A heat sink's fins stand out through the floor of an electronics pod on a spraying drone, and water must not follow them in. The sink is 60 x 42 mm in plan and passes a window of 61 x 43 mm in the 2 mm plastic floor. With the motor's axis as datum the sink runs from 33 mm behind to 27 mm ahead; the room on the floor is 50.8 mm wide and ends 34.4 mm ahead, with its front corners cut off. The sink arrives first and the floor is then pushed up round it, so the seal has to travel with the sink. Two M4 cap screws hold the sink and go in from below before the floor does; their heads are 7 mm across and centred 39 and 50 mm behind the axis. Its sides have no ledge, and on two of them the gaps between the fins are open up to 1.9 mm above the floor. Expect a hot sink, daily hosing and chemical mist. Six go into each craft, 90,000 a year.

The sink's sides offer no ledge, so the seal must hold by its own inner face, above the gaps between the fins. A frame cut from 4 mm EPDM sheet leaves 1.6 mm of unbroken glue line there, where thin gasket sheet would leave none.

The opening matches the sink exactly, 60 x 42 mm. The band is 4 mm wide at the sides and back and 6.5 mm in front, where there is room. It therefore laps the floor by at least 3.5 mm beyond the window's edge, except at a notch in the back, and its front corners are bevelled to follow the pod.

A plain back edge, 37 mm behind the axis, would stand 1.5 mm in the way of the nearer screw's head, which reaches to 35.5 mm. The passing head could then scrape the rubber or start the glue. A round notch, 8 mm across and centred on the screw, lets the head by with 0.5 mm to spare. The seal can therefore be glued to the sink before the screws go in, and stays on when they come out. At the notch the band narrows to 2 mm and its lap to 1.5 mm, or 1 mm if the floor sits off centre by the whole 0.5 mm gap round the sink.

It is set so that the rising floor squeezes it by 0.5 mm, an eighth of its height. That is light enough for the glue line, which carries the push alone. EPDM bears the heat and the water, and the flat shape needs only a cutting die.

The part in build123d (millimetres):

```python
"""Sink seal."""

from math import radians, tan
from build123d import *

def both_y(half):
    """An outline from its half on +y."""
    return [*half, *((c[0], -c[1], *c[2:]) for c in reversed(half))]


def oblong(length, width, radius=0, x=0, y=0):
    return [(x + i * length / 2, y + j * width / 2, radius) for i, j in ((1, -1), (1, 1), (-1, 1), (-1, -1))]


CUT = Mode.SUBTRACT
DRAFT = 1.5
SINK_WIDTH = 42
SINK_BACK, SINK_NOSE = -33, 27
SINK_PLAN = oblong(SINK_NOSE - SINK_BACK, SINK_WIDTH, 0.5, x=(SINK_NOSE + SINK_BACK) / 2)
SINK_SEAL = both_y([(33.5, 18, 2), (30.5, 25, 3), (-37, 25, 2)])
SEAL_THICK = 4
SCREW_X, HEAD_WAY = -39, 8  # the nearer screw's 7 mm head passes the back edge


def outline(corners, inset=0):
    """The face inside rounded corners, with every side moved in by inset."""
    points, bends = [Vector(c[0], c[1]) for c in corners], []
    for k, corner in enumerate(corners):
        come, go = (points[k] - points[k - 1]).normalized(), (points[(k + 1) % len(points)] - points[k]).normalized()
        tip = points[k] + Vector(-come.Y - go.Y, come.X + go.X) * (inset / (1 + come.dot(go)))
        radius = corner[2] if len(corner) > 2 else 0
        radius = radius and max(radius - (inset if come.cross(go).Z > 0 else -inset), 0.4)
        reach = radius * tan(radians(come.get_angle(go)) / 2)
        bends.append((tip - come * reach, come, tip + go * reach))
    edges = []
    for (start, way, end), (following, _, _) in zip(bends, bends[1:] + bends[:1]):
        if (end - start).length > 1e-6:
            edges.append(Edge.make_tangent_arc(start, way, end))
        edges.append(Edge.make_line(end, following))
    return Face(Wire(edges))


def skin(sections):
    """A solid ruled through (corners, height, inset)."""
    return Solid.make_loft([Pos(0, 0, z) * outline(corners, inset).outer_wire() for corners, z, inset in sections], ruled=True)


def block(corners, z0, z1, edge=0, inset=0, draft=DRAFT):
    """An outline drawn from z0 to z1, narrowing by the draft, with its far edge rounded."""
    if draft:
        solid = skin([(corners, z0, inset), (corners, z1, inset + abs(z1 - z0) * tan(radians(draft)))])
    else:
        solid = Solid.extrude(Pos(0, 0, z0) * outline(corners, inset), (0, 0, z1 - z0))
    return solid.fillet(edge, solid.edges().group_by(Axis.Z)[-1 if z1 > z0 else 0]) if edge else solid


def slab(corners, z0, z1, edge=0):
    return block(corners, z0, z1, edge, draft=0)


with BuildPart() as seal:
    add(slab(SINK_SEAL, 0, SEAL_THICK))
    add(slab(SINK_PLAN, 0, SEAL_THICK), mode=CUT)
    with Locations((SCREW_X, 0)):
        Hole(HEAD_WAY / 2)

result = seal.part
```
